The head of a running robot is a face shell and a skull shell that meet on an upright line through each ear. On the left, one trim piece has to cover that joint, help to hold both shells, and carry a bright line along the jaw to the chin.

Datum: the ear's centre on the flat seat in the shells, x forward, y outward, z up, in mm. The seat is a round recess 83 across; in front and below, where the head is narrower, it is a boss 78 across that stands up to about 2.5 proud of the head. Screw holes lie at x ±27, z ±19, pass 10 of shell, and lead to a 7 thick cheek plate inside with 2.3 holes. The visor's lower edge is at z −87, and the right-hand trim meets this one on the head's midplane, y −58. It must take knocks in falls; 100 a year.

Two of the four screws pass through the face shell and two through the skull, so one rigid disc over the joint clamps both halves to the cheek plate. The disc is 82 mm across, which leaves 0.5 mm all round in the recess, and its rim is 8 mm thick. A stepped boss in the middle rises to 11 mm.

The screws are 2.9 x 19 mm tapping screws in 6.6 mm wells. With 2.5 mm of trim and 10 mm of shell under the head, 6.5 mm reaches into the 7 mm plate. The point takes about 2.5 mm of that, so about 4 mm of full thread holds.

From the disc a strap runs down the jaw and under the visor to the chin. It is 2.6 mm thick and follows the head's curve with a 0.4 mm gap, so uneven prints don't hold it off its seat. At the chin's lower edge the gap opens to about 1 mm. It stops 0.3 mm short of the midplane.

Powder-printed PA12 suits the long, curved strap: it bends before it breaks, and it needs no supports in printing.

CAD program (build123d, mm):

```python
"""Left ear trim. The brief's datum lies at x 10, y 58, z 486 here; the axes point the same ways."""

import math
from functools import cache
from build123d import *

SEAM = 0.6
WELL_D = 6.6
WELL_FLOOR = 2.5
CLEAR = {2: 2.4, 2.5: 2.9, 3: 3.4, 4: 4.5, 5: 5.5, 6: 6.6, 8: 9}
EAR_X = 10
EAR_Z = 486
EAR_D = 82
EAR_OUT = 58
EAR_SCREWS = [(EAR_X + x, EAR_Z + z) for x in (-27, 27) for z in (-19, 19)]
LEFT = (0, 1, 0)
HEAD_ROWS = [(386, 34, 64, -19, 19, 2.2), (398, 8, 74, -35, 35, 2.2), (424, -28, 81, -50, 50, 2.2), (456, -76, 84, -60, 60, 2.3), (482, -91, 84, -65, 65, 2.3), (566, -94, 83, -66, 66, 2.25)]
HEAD_DOME = 66


def polar(r, angle):
    return r * math.cos(math.radians(angle)), r * math.sin(math.radians(angle))


def shape(points):
    """A face from corners (u, v) or (u, v, radius)."""
    marks = []
    for a, b, c in zip([points[-1], *points], points, [*points[1:], points[0]]):
        at = Vector(*b[:2])
        u, v = (Vector(*a[:2]) - at).normalized(), (Vector(*c[:2]) - at).normalized()
        r, half = b[2] if len(b) > 2 else 0, math.radians(u.get_angle(v)) / 2
        marks.append([at + u * (r / math.tan(half)), at + (u + v).normalized() * (r / math.sin(half) - r), at + v * (r / math.tan(half))] if r else [at])
    return joined(marks)


def joined(marks):
    """Arcs (three points) and corners (one point), joined by straight lines."""
    edges = []
    for mark, after in zip(marks, [*marks[1:], marks[0]]):
        if len(mark) == 3:
            edges.append(Edge.make_three_point_arc(*mark))
        if (mark[-1] - after[0]).length > 1e-6:
            edges.append(Edge.make_line(mark[-1], after[0]))
    face = Face(Wire(edges))
    return face if face.normal_at().Z > 0 else -face


def disc(d, u=0, v=0):
    return Face(Wire.make_circle(d / 2, Plane((u, v, 0))))


def slab(plane, sketch, start, end, mode=Mode.ADD):
    """Extrudes a sketch between two heights over its plane."""
    extrude(plane.offset(start) * sketch, end - start, dir=plane.z_dir, mode=mode)


def across(sketch, y0, y1, mode=Mode.ADD):
    """Extrudes a side view (x, z) from y0 to y1."""
    slab(Plane.XZ, sketch, -y1, -y0, mode)


def chamfered(points):
    """A half section from corners (r, z) or (r, z, chamfer)."""
    out = []
    for a, b, c in zip([points[-1], *points], points, [*points[1:], points[0]]):
        out += [tuple(b[i] + (n[i] - b[i]) * b[2] / math.dist(n[:2], b[:2]) for i in (0, 1)) for n in (a, c)] if len(b) > 2 else [b]
    return out


def turned(points, plane=Plane.XY, mode=Mode.ADD):
    """Revolves a half section about the plane's normal."""
    revolve(plane * (Plane.XZ * shape(chamfered(points))), Axis(plane.origin, plane.z_dir), mode=mode)


def section(z, x0, x1, y0, y1, n):
    points = []
    for k in range(24):
        c, s = polar(1, 187.5 + 15 * k)
        r = (abs(c) ** n + abs(s) ** n) ** (-1 / n)
        points.append(Vector((x0 + x1 + (x1 - x0) * r * c) / 2, (y0 + y1 + (y1 - y0) * r * s) / 2, z))
    return Wire([Edge.make_spline(points, periodic=True, parameters=list(range(25)))])


def even(rows):
    """Rows at even steps, on curves that pass through the given ones without overshooting."""
    steps = [math.hypot(b[0] - a[0], max(abs(v - u) for u, v in zip(a[1:5], b[1:5]))) for a, b in zip(rows, rows[1:])]
    rates = [[(v - u) / h for u, v in zip(a, b)] for a, b, h in zip(rows, rows[1:], steps)]
    slopes = [rates[0], *([2 * p * q / (p + q) if p * q > 0 else 0 for p, q in zip(a, b)] for a, b in zip(rates, rates[1:])), rates[-1]]
    out, count = [], min(max(round(sum(steps) / 14), 8), 26)
    for i in range(count):
        s, k = i * sum(steps) / (count - 1), 0
        while k < len(steps) - 1 and s > steps[k]:
            s, k = s - steps[k], k + 1
        t, h = s / steps[k], steps[k]
        out.append([(1 + 2 * t) * (1 - t) ** 2 * a + t * (1 - t) ** 2 * h * p + t * t * (3 - 2 * t) * b + t * t * (t - 1) * h * q
                    for a, b, p, q in zip(rows[k], rows[k + 1], slopes[k], slopes[k + 1])])
    return out


def skin(rows, inset=0.0, dome=0, at=Plane.XY, past=1.0):
    """A smooth solid through rows. An inset makes it smaller all round, a negative one larger, and it then runs past its open ends; dome closes the top over that height."""
    if inset:
        near = [(rows[max(k - 1, 0)], rows[min(k + 1, len(rows) - 1)]) for k in range(len(rows))]
        rows = [[r[0], *(r[i] + inset * math.hypot(1, (b[i] - a[i]) / (b[0] - a[0])) * (1 if i % 2 else -1) for i in range(1, 5)), r[5]] for r, (a, b) in zip(rows, near)]
        rows[0][0] -= past
        rows[-1][0] += -inset if dome else past
    if dome:
        z, x0, x1, y0, y1, n = rows[-1]
        x, y = (x0 + x1) / 2, (y0 + y1) / 2
        rows = [*rows[:-1], *((z - (dome - inset) * (1 - math.sqrt(1 - f * f)), x + (x0 - x) * f, x + (x1 - x) * f, y + (y0 - y) * f, y + (y1 - y) * f, n)
                              for f in (1, 0.97, 0.9, 0.8, 0.7, 0.6, 0.5, 0.4, 0.3, 0.2, 0.08))]
    return Solid.make_loft([at * section(*r) for r in even(rows)])


@cache
def head_skin(inset=0.0):
    return skin(HEAD_ROWS, inset, dome=HEAD_DOME)


@cache
def make_left_ear_trim():
    """The ear ring with its boss, and the strap that runs down the jaw to the chin."""
    axis, r = Plane((EAR_X, EAR_OUT, EAR_Z), z_dir=LEFT), EAR_D / 2
    with BuildPart() as strap:
        add(head_skin(-3.0))
        across(shape([(33, 470), (33, 425, 60), (48, 386.5), (90, 386.5), (90, 396), (60, 396, 10), (50, 428, 50), (52, 480)]), SEAM / 2, 90, Mode.INTERSECT)
        across(disc(EAR_D - 0.6, EAR_X, EAR_Z), 30, EAR_OUT + 1)
        add(head_skin(-0.4), mode=Mode.SUBTRACT)
        across(disc(EAR_D - 3.4, EAR_X, EAR_Z), 0, 90, Mode.SUBTRACT)
        split(bisect_by=axis.offset(4), keep=Keep.BOTTOM)
    with BuildPart() as part:
        turned([(0, 0), (r, 0), (r, 8, 3), (27, 8), (26, 5.5), (24, 5.5), (23, 10, 1), (14, 10.5), (13.5, 9), (12, 9), (11.5, 11), (0, 11)], axis)
        add(strap.part)
        for x, z in EAR_SCREWS:
            across(disc(CLEAR[3], x, z), EAR_OUT, 90, Mode.SUBTRACT)
            across(disc(WELL_D, x, z), EAR_OUT + WELL_FLOOR, 90, Mode.SUBTRACT)
    return part.part


result = make_left_ear_trim()
```
